Inside a robot's column, eight of these hold two outer shells, formed 2.3 mm thick, off a central sheet-metal spine, to its left and right, in front and behind. From the part's middle height, the spine has M3 clearance holes 12 mm above and below, and the shell has them 25 mm above and below; the shell's inner face lies 44.7 mm from the spine and slopes by 3.2 degrees across the part's width, toward one side on the left and the other on the right. There is 10 mm of room to each side of the screws' line, an accessory may hang 10 N on one part 50 mm outside the shell, and 1,200 pieces a year are used indoors.

Twelve hundred a year of a plain distance piece calls for sawn bar and a few drilled holes. The block is acetal, 12 mm wide and 60 mm high, which saws cleanly and holds M3 threads 11 mm deep without inserts.

One end is cut square for the spine. The other is cut at 3.2 degrees, so the shell lies flat on it and isn't twisted by its screws. At 44.5 mm the block ends 0.2 mm short of the shell, because a formed wall's inner face strays by about as much; the screws draw up what gap is left. The part is symmetrical in height, so turning it over reverses the slope, and one piece serves left and right.

The hanging load acts 44.7 + 2.3 + 50 = 97 mm out and makes 10 × 0.097 = 0.97 N m at the spine. Over the 24 mm between the two screws there, that is about 40 N. The height of 60 mm leaves 3.5 mm of wall beyond the outer threads. A 22 mm hole crosses the middle, clear of all four threads.

The part in CadQuery (millimetres):

```python
"""Shell block, drawn in its place at the column's front right: the spine's face is at y = 92.5, the screws' line is at x = 55, and the middle height at z = 0."""

import math
import cadquery as cq

FRONT = (0, 1, 0)
REAR = (0, -1, 0)
PITCH = {3: 0.5, 4: 0.7, 5: 0.8, 6: 1, 8: 1.25}  # ISO metric coarse
COLUMN_Y = 91
COLUMN_D = 100
COLUMN_CROWN = 1000
COLUMN_WALL = 2.3
STRIP_PITCH = 50
STRIP_X = 55
SPINE_T = 3
SPINE_FRONT = COLUMN_Y + SPINE_T / 2
SHELL_BLOCK_W = 12
SHELL_BLOCK_H = 60
SHELL_BLOCK_PITCH = 24


def tapped(d, depth):
    """A blind tapped hole's body about z, running down from z = 0."""
    drill = d - PITCH[d]
    drill_depth = depth + 3 * PITCH[d]
    return (
        cq.Workplane("XZ")
        .polyline([
            (0, 0.3),
            (d / 2, 0.3),
            (d / 2, -depth),
            (drill / 2, -depth),
            (drill / 2, -drill_depth),
            (0, -drill_depth - 0.3 * drill),
        ])
        .close()
        .revolve(360, (0, 0, 0), (0, 1, 0))
        .val()
    )


# The block's front lies square to the column's crown at the screws' line
lean = math.asin(STRIP_X / COLUMN_CROWN)
seat_r = COLUMN_CROWN - COLUMN_WALL - 0.2
seat_x = seat_r * math.sin(lean)
seat_y = COLUMN_Y + COLUMN_D / 2 - COLUMN_CROWN + seat_r * math.cos(lean)
outward = (math.sin(lean), math.cos(lean), 0)

left, right = STRIP_X - SHELL_BLOCK_W / 2, STRIP_X + SHELL_BLOCK_W / 2
block = (
    cq.Workplane("XY")
    .polyline([
        (left, SPINE_FRONT),
        (right, SPINE_FRONT),
        (right, seat_y - (right - seat_x) * math.tan(lean)),
        (left, seat_y - (left - seat_x) * math.tan(lean)),
    ])
    .close()
    .extrude(SHELL_BLOCK_H / 2, both=True)
)

screw_hole = tapped(3, 11)
for way in (1, -1):
    spine_place = cq.Plane((STRIP_X, SPINE_FRONT, way * SHELL_BLOCK_PITCH / 2), (0, 0, 1), REAR)
    column_place = cq.Plane((seat_x, seat_y, way * STRIP_PITCH / 2), (0, 0, 1), outward)
    for place in (spine_place, column_place):
        block = block.cut(cq.Workplane(obj=screw_hole.moved(cq.Location(place))))

bore = (
    cq.Workplane("YZ", origin=(STRIP_X, SPINE_FRONT + 26, 0))
    .circle(22 / 2)
    .extrude(SHELL_BLOCK_W, both=True)
)

result = block.cut(bore)
```
